Each camera pod of a robot has a window in its front plate. Behind it, one part must press the window into its seat, pass on a heater's warmth and carry the camera.

Datum: window axis, at the front plate's back face; x to the right as seen from the front, y up, z backward.
- Front plate: M3 threads at (±26, 35) and (±22, -37.5).
- Window: 76 mm across; the camera needs 60 mm of it clear. In one pod it is glass, its back 0.7 mm inside the front plate, with a 1 mm foam ring of 61 to 76 mm behind it. In the other the 76 mm are a metal ring round a 46 mm window, and the ring ends flush with the front plate's back.
- Heating ring: 61 to 72 mm, glued on from behind.
- Camera: 0.3 kg, its foot at y = -46 from z = 18 to 72, M4 screws from below at z = 28 and 62.
- Keep clear: a 16 mm wiper motor at (-42, -19), and screw bosses of 9 mm at (±47, 21) and (±43, -38).
- The pod tilts from 30° down to straight up, and each saved aim must repeat within 0.1°.
- 400 a year.

Window, heater and camera all meet at the front plate, so one L-shaped sheet can serve them. I use 2 mm 5052, which conducts the heater's warmth well, laser-cut with one bend and anodised.

The upright face has a 60 mm opening. That leaves 7 to 8 mm of metal behind the window's rim, and a seat for the heating ring. It presses on the glass through the foam, which it squeezes from 1 mm to 0.7. The foam slows the warmth, but the front plate also leads it round to the glass's edge. The metal ring is flush with the plate, so the flat sheet keeps it in but doesn't press on it, and there the brief is missed. That ring must end 0.7 mm inside the plate too, with the same foam behind it. Its outline steps in round the four bosses, and one side is cut back further for the wiper motor. Both pods can then use the same bracket.

The shelf is 56 mm wide and runs 74 mm back, under the whole of the camera's foot. Only the first 18 mm bend freely. With 3 N acting 54 mm back, the camera droops by about 0.05°. That changes with tilt, but it is the same each time the pod returns to a saved angle, so it doesn't spoil the repeat.

The model, in build123d:

```python
"""Camera bracket. Holds the window from behind and leads the heater's warmth into it, and carries the camera on its shelf.
Origin, x and y are the brief's, but z points forward here: the shelf runs back to z = -74."""

from build123d import *

SHEET_T = 2
DECK_Z = 385
DECK_H = 84
PLATE_T = 8
PAN_X = 172
PEDESTAL_H = 147
HEAD_PLATE_T = 6
BASE_H = 42
NECK_GAP = 11
PAN, TILT = -52, 22
TILT_X = 37
TILT_Z = 115
POD_Y = 142
POD_LIFT = 16
POD_FACE = 92
BEZEL_T = 8
WINDOW_D = 68
SHELF_Z = -46
CLEAR = {3: 3.4, 4: 4.5, 5: 5.5, 6: 6.6, 8: 9}
FLIP = Rot(180, 0, 0)
SIGNS = (-1, 1)


def facing(origin, z, x=None):
    """A place whose z axis points the given way."""
    return Location(Plane(origin, x_dir=x or ((1, 0, 0) if abs(z[0]) < 1e-6 else (z[1], -z[0], 0)), z_dir=z))


def level(points, z, turn=Location()):
    return [Pos(x, y, z) * turn for x, y in points]


def each(frames, *places):
    """The places, repeated in each frame."""
    return [frame * place for frame in frames for place in places]


def seen_from(frame, places):
    return each([frame.inverse()], *places)


PLATE_TOP = DECK_Z + DECK_H + PLATE_T
COLUMN = Pos(PAN_X, 0, PLATE_TOP)
PAN_BASE = COLUMN * Pos(0, 0, PEDESTAL_H + HEAD_PLATE_T)
HEAD = PAN_BASE * Pos(0, 0, BASE_H + NECK_GAP) * Rot(0, 0, PAN)
CRADLE = HEAD * Pos(TILT_X, 0, TILT_Z) * Rot(0, -TILT, 0)
PODS = [CRADLE * Pos(0, s * POD_Y, POD_LIFT) for s in SIGNS]
BEZELS = each(PODS, facing((POD_FACE - BEZEL_T, 0, 0), (1, 0, 0), (0, 1, 0)))
CLAMP_HOLES = level([(s * y, z) for y, z in ((26, 35), (22, -37.5)) for s in SIGNS], -SHEET_T, FLIP)
CAMERA_HOLES = level([(22, 0), (56, 0)], SHELF_Z - SHEET_T, FLIP)


def outline(points, r=0):
    """A flat polygon that faces +z, with round corners if r is given."""
    turn = sum(a[0] * b[1] - a[1] * b[0] for a, b in zip(points, [*points[1:], points[0]]))
    with BuildSketch() as sketch:
        Polygon(*(points if turn > 0 else points[::-1]), align=None)
        if r:
            fillet(sketch.vertices(), r)
    return sketch.sketch


def inset(points, by, closed=False):
    """The polyline moved to its left."""
    moved, count = [], len(points)
    for k, point in enumerate(map(Vector, points)):
        before = (point - Vector(points[k - 1])).normalized() if k or closed else None
        after = (Vector(points[(k + 1) % count]) - point).normalized() if k < count - 1 or closed else before
        before = after if before is None else before
        mitre = (before + after) / (1 + before.dot(after))
        moved.append((point.X - by * mitre.Y, point.Y + by * mitre.X))
    return moved


def folded(points, t, r=None):
    """The section of bent sheet. One face runs through the points; the metal lies to its left (right if t is negative)."""
    other, r = inset(points, t), r or abs(t)
    with BuildSketch() as section:
        add(outline([*points, *other[::-1]]))
        for a, b, c, across in zip(points, points[1:], points[2:], other[1:]):
            inward = ((b[0] - a[0]) * (c[1] - b[1]) - (b[1] - a[1]) * (c[0] - b[0])) * t > 0
            for corner, radius in ((b, r + abs(t) * inward), (across, r + abs(t) * (not inward))):
                fillet(section.vertices().sort_by_distance((*corner, 0))[0], radius)
    return section.sketch


def spun(profile, places=(Location(),), mode=Mode.ADD):
    """Revolves a profile of (radius, z) about z, at each place."""
    solid = Solid.revolve(Plane.XZ * outline(profile).face(), 360, Axis.Z)
    add([solid.moved(place) for place in places], mode=mode)


def drill(places, d, depth, sink=0, counterbore=None):
    """Holes along -z, with a 90 degree countersink of that diameter or a counterbore (diameter, depth)."""
    mouth = [(sink / 2, 0.5), (sink / 2, 0), (d / 2, (d - sink) / 2)] if sink else [(d / 2, 0)]
    if counterbore:
        mouth = [(counterbore[0] / 2, 0), (counterbore[0] / 2, -counterbore[1]), (d / 2, -counterbore[1])]
    spun([(0, mouth[0][1]), *mouth, (d / 2, -depth), (0, -depth)], places, Mode.SUBTRACT)


def clear(places, m, depth, sunk=False):
    """Clearance holes for screws of size m."""
    drill(places, CLEAR[m], depth, sink=round(2.24 * m + 0.05, 1) * sunk)


bend = SHELF_Z + SHEET_T
with BuildPart() as bracket:
    with BuildSketch():
        add(outline([(-28, bend), (28, bend), (28, -30), (40, -8), (40, 16), (30, 42), (-30, 42), (-40, 16), (-40, 0), (-37.5, -6), (-28, -28)]))
        Circle(WINDOW_D / 2 - 4, mode=Mode.SUBTRACT)
    extrude(amount=-SHEET_T)
    extrude(Plane.YZ * folded([(bend + 2, 0), (SHELF_Z - SHEET_T, 0), (SHELF_Z - SHEET_T, -74)], SHEET_T), 28, both=True)
    clear(CLAMP_HOLES, 3, SHEET_T)
    clear(seen_from(BEZELS[0], each(PODS[:1], *CAMERA_HOLES)), 4, SHEET_T)

result = bracket.part
```
